Inside a racing quadcopter, a video unit rides on top of the circuit boards. This piece locates it there and also limits the camera's tilt.

Datum: the middle of the four nuts' top faces, y aft, z up.
- M3 nuts, 5.5 mm across flats and 3 mm high, on a 30.5 mm square. Screw tips stand 1.6 mm above them.
- Video unit: 37.8 mm wide, 44 mm long, corner radius 4 mm, underside at z = 2.7. It weighs 37 g, is pressed down by foam and must lift out freely.
- Camera: pivots on a cross axis at y = −35.9, z = 4.1. On its back, 3 mm behind the pivot, is a flat shoulder, from 7 to 10 mm off the centreline. Stop it at 5 and 50 degrees up.
- No screws or glue; it must lift off for access to the boards.
- Volume: 1,000 a year.

Three jobs meet in one small piece: sitting on nuts, holding a box and stopping a camera. Skirts below and walls above would need a costly mould, so at 1,000 a year it is printed in PA12 powder.

The body is a square ring 2.7 mm high with 4 mm rails, which sets the video unit's height. Four skirts, 6.7 mm inside, drop over the nuts, whose corners measure 6.35 mm; they locate the piece without fasteners. Holes of 3.6 mm clear the screw tips.

Walls 1.4 mm thick stand 4.5 mm up round the unit's corners only, with 0.2 mm of play and a sloped lead-in. The sides stay open for plugs.

A finger 2.2 mm thick reaches forward, 8.55 mm off the centreline, to the middle of the camera's shoulder. Its two rounded corners are placed so that the shoulder lands on one at 5 degrees, 4 mm below the pivot, and on the other at 50 degrees, 8 mm above it.

CAD program (FreeCAD, mm):

```python
"""Saddle. Drops over the four stack nuts and rests on them; the air unit lies between its four corner walls"""

import math
import FreeCAD as App
import Part
from FreeCAD import Vector

CORNERS = [(-1, -1), (1, -1), (1, 1), (-1, 1)]  # anticlockwise, seen from above
POST_Y = 30.8
GRIP_T = 3
BOTTOM_T = 2
ARM_T = 6
BRACE_T = 1.5
POST_L = 30
Z_BOTTOM = GRIP_T
Z_ARM = Z_BOTTOM + BOTTOM_T
Z_PAD = Z_ARM + ARM_T
Z_DECK = Z_PAD + BRACE_T
Z_TOP = Z_DECK + POST_L
STACK_PITCH = 30.5  # the 30.5 x 30.5 flight stack pattern
STACK = [(sx * STACK_PITCH / 2, sy * STACK_PITCH / 2) for sx, sy in CORNERS]
BOARD_T = 1.6
THIN_NUT_H = 1.8
STACK_NUT_H = 3
GROMMET_LIP = 2.6
GROMMET_H = BOARD_T + 2 * GROMMET_LIP
Z_GROMMET = Z_ARM + THIN_NUT_H
Z_STACK_NUT = Z_GROMMET + 2 * GROMMET_H
Z_SADDLE = Z_STACK_NUT + STACK_NUT_H
AIR_W, AIR_L, AIR_H, AIR_CORNER = 37.8, 44, 14.4, 4
PAD_FITTED = 2
Z_AIR = Z_TOP - PAD_FITTED - AIR_H
SADDLE_H = Z_AIR - Z_SADDLE
SADDLE_RAIL, SADDLE_WALL, SADDLE_PLAY, SADDLE_HOLE, SADDLE_HORN = 4, 1.4, 0.2, 3.6, 4.5
SKIRT_BORE, SKIRT_H = 6.7, 2.5  # over each stack nut
CAMERA_W = 20.1
CAMERA_FRONT = 3.5
CAMERA_FULL = 6.5
CAMERA_SHOULDER = 3
PIVOT_AHEAD = 5.1
PIVOT = (0, -POST_Y - PIVOT_AHEAD, Z_DECK + POST_L / 2)
TILT_RANGE = (5, 50)  # degrees up
STOP_R, STOP_T, STOP_ABOVE, STOP_BELOW = 1, 2.2, 8, 4  # a finger of the saddle meets the shoulder behind the camera, so far above and below its pivot


def tangents(arcs, grow=0):
    """For each arc of an outline, grown by so much: where it starts, its middle, where it ends, and its radius."""
    normals = []
    for (x0, y0, r0), (x1, y1, r1) in zip(arcs, arcs[1:] + arcs[:1]):
        normals.append(math.atan2(y1 - y0, x1 - x0) - math.acos((r0 - r1) / math.hypot(x1 - x0, y1 - y0)))
    spans = []
    for (x, y, r), start, end in zip(arcs, normals[-1:] + normals, normals):
        turn = (end - start) % math.tau if r > 0 else -((start - end) % math.tau)
        spans.append((*[(x + (r + grow) * math.cos(start + f * turn), y + (r + grow) * math.sin(start + f * turn)) for f in (0, 0.5, 1)], r + grow))
    return spans


def outline(arcs, grow=0):
    """The face inside an outline, given as (y, z, radius) arcs, at x = 0."""
    spans = tangents(arcs, grow)
    edges = []
    for span, following in zip(spans, spans[1:] + spans[:1]):
        start, middle, end = [Vector(0, y, z) for y, z in span[:3]]
        edges.append(Part.Arc(start, middle, end).toShape())
        edges.append(Part.LineSegment(end, Vector(0, *following[0])).toShape())
    return Part.Face(Part.Wire(edges))


def turned(profile, angle=360):
    """The solid of a half section, given as (radius, height) corners."""
    points = [Vector(r, 0, z) for r, z in profile]
    face = Part.Face(Part.makePolygon(points + points[:1]))
    return face.revolve(Vector(0, 0, 0), Vector(0, 0, 1), angle)


def stop_end(tilt, height):
    """The corner of the saddle's finger that the camera's shoulder meets at that tilt, at that height over the pivot."""
    y, z, a = CAMERA_FULL - CAMERA_FRONT + STOP_R, height, math.radians(tilt)
    return PIVOT[1] + y * math.cos(a) + z * math.sin(a), PIVOT[2] - Z_SADDLE + z * math.cos(a) - y * math.sin(a), STOP_R


def square(side):
    """A square block of the saddle's height, centred on the stack."""
    return Part.makeBox(side, side, SADDLE_H, Vector(-side / 2, -side / 2, 0))


corners = [
    App.Placement(Vector(sx * (AIR_W / 2 - AIR_CORNER), sy * (AIR_L / 2 - AIR_CORNER), 0), App.Rotation(Vector(0, 0, 1), 90 * k - 180))
    for k, (sx, sy) in enumerate(CORNERS)
]
inner, skirt, top, lead = AIR_CORNER + SADDLE_PLAY, SKIRT_BORE / 2, SADDLE_H + SADDLE_HORN, 0.5
outer = inner + SADDLE_WALL
wall = turned([(inner, SADDLE_H), (outer, SADDLE_H), (outer, top), (inner + lead, top), (inner, top - 2 * lead)], 90)

saddle = square(STACK_PITCH + SADDLE_RAIL).cut(square(STACK_PITCH - SADDLE_RAIL))
pad = Part.makeCylinder(outer, SADDLE_H)
pads = [pad.transformed(corner.toMatrix()) for corner in corners]
bosses = [Part.makeCylinder(skirt + SADDLE_WALL, SADDLE_H, Vector(x, y, 0)) for x, y in STACK]
saddle = saddle.multiFuse(pads + bosses)
for x, y in STACK:
    saddle = saddle.cut(Part.makeCylinder(SADDLE_HOLE / 2, SADDLE_H + 2, Vector(x, y, -1)))
saddle = saddle.removeSplitter()

walls = [wall.transformed(corner.toMatrix()) for corner in corners]
ring = turned([(skirt, 0), (skirt, lead - SKIRT_H), (skirt + lead, -SKIRT_H), (skirt + SADDLE_WALL, -SKIRT_H), (skirt + SADDLE_WALL, 0)])
skirts = [ring.translated(Vector(x, y, 0)) for x, y in STACK]
saddle = saddle.multiFuse(walls + skirts).removeSplitter()

finger = outline([(-STACK_PITCH / 2, SADDLE_H / 2, SADDLE_H / 2), (-AIR_L / 2 - 2, SADDLE_H + 2, -2), stop_end(TILT_RANGE[1], STOP_ABOVE), stop_end(TILT_RANGE[0], -STOP_BELOW)])
finger = finger.translated(Vector((CAMERA_SHOULDER - CAMERA_W) / 2 - STOP_T / 2, 0, 0)).extrude(Vector(STOP_T, 0, 0))
saddle = saddle.fuse(finger).removeSplitter()

result = saddle
Part.show(result)
```
